The cabinet of a ward cart stands partly on a square steel post that must lift out of the chassis for service. This part receives the post.

- It stands on a chassis crossmember, a steel box tube 40 mm wide. All heights are from that tube's top.
- The post is 30 × 30 mm. Its foot ends at 37 mm, and an M8 cross bolt passes it from side to side at 72 mm.
- A beam on the post's head has its underside at 144 mm.
- A cover slides past with a slot 46 mm wide, and electronics begin 23 mm behind the post's axis.
- Load: 600 N down through the bolt, and 100 N sideways at 164 mm.
- Quantity: 20 a year.

A square post wants a square socket, and stock box tube of 35 × 35 × 2 has a 31 mm inside: 0.5 mm of play a side, enough to drop a coated post in. In S235 it welds straight on to the crossmember, within its 40 mm width. It also passes the cover's slot with 5.5 mm a side.

The tube is sawn to 127 mm. It so grips the post over 90 mm and ends 17 mm below the beam. An 8.4 mm hole through both walls, 72 mm up, takes the M8 bolt.

With 600 N on the bolt, each wall bears 300 / (8 × 2) = 19 MPa. The sideways push gives 16.4 Nm at the foot, where the section has 2,630 mm³: 6 MPa. It is powder-coated with the chassis.

CAD program (CadQuery, mm):

```python
"""Post socket. It lies along x, with its foot on the crossmember's top at x = 0.

SOCKET_TOP, CROSS_BOLT_Z, Z_FRAME and FRAME_TOP are heights from the floor; the crossmember's top is at 203.
"""

import cadquery as cq

SOCKET_W = 35
SOCKET_TOP = 330
CROSS_BOLT_Z = 275
Z_FRAME, TUBE_H, TUBE_WALL, TUBE_R = 183, 40, 2, 3
FRAME_TOP = Z_FRAME + TUBE_H / 2
CLOSE_FIT_8 = 8.4


def box_tube(w, h, length):
    """Box tube along x."""
    outside = cq.Workplane("YZ").rect(w, h).extrude(length).edges("|X").fillet(TUBE_R)
    inside = (
        cq.Workplane("YZ")
        .rect(w - 2 * TUBE_WALL, h - 2 * TUBE_WALL)
        .extrude(length)
        .edges("|X")
        .fillet(TUBE_R - TUBE_WALL)
    )
    return outside.cut(inside)


SOCKET_L = SOCKET_TOP - FRAME_TOP
SOCKET_HOLES = [(CROSS_BOLT_Z - FRAME_TOP, 0)]

tube = box_tube(SOCKET_W, SOCKET_W, SOCKET_L)
holes = (
    cq.Workplane("XY")
    .workplane(offset=SOCKET_W / 2)
    .pushPoints(SOCKET_HOLES)
    .circle(CLOSE_FIT_8 / 2)
    .extrude(-SOCKET_W)
)

result = tube.cut(holes)
```
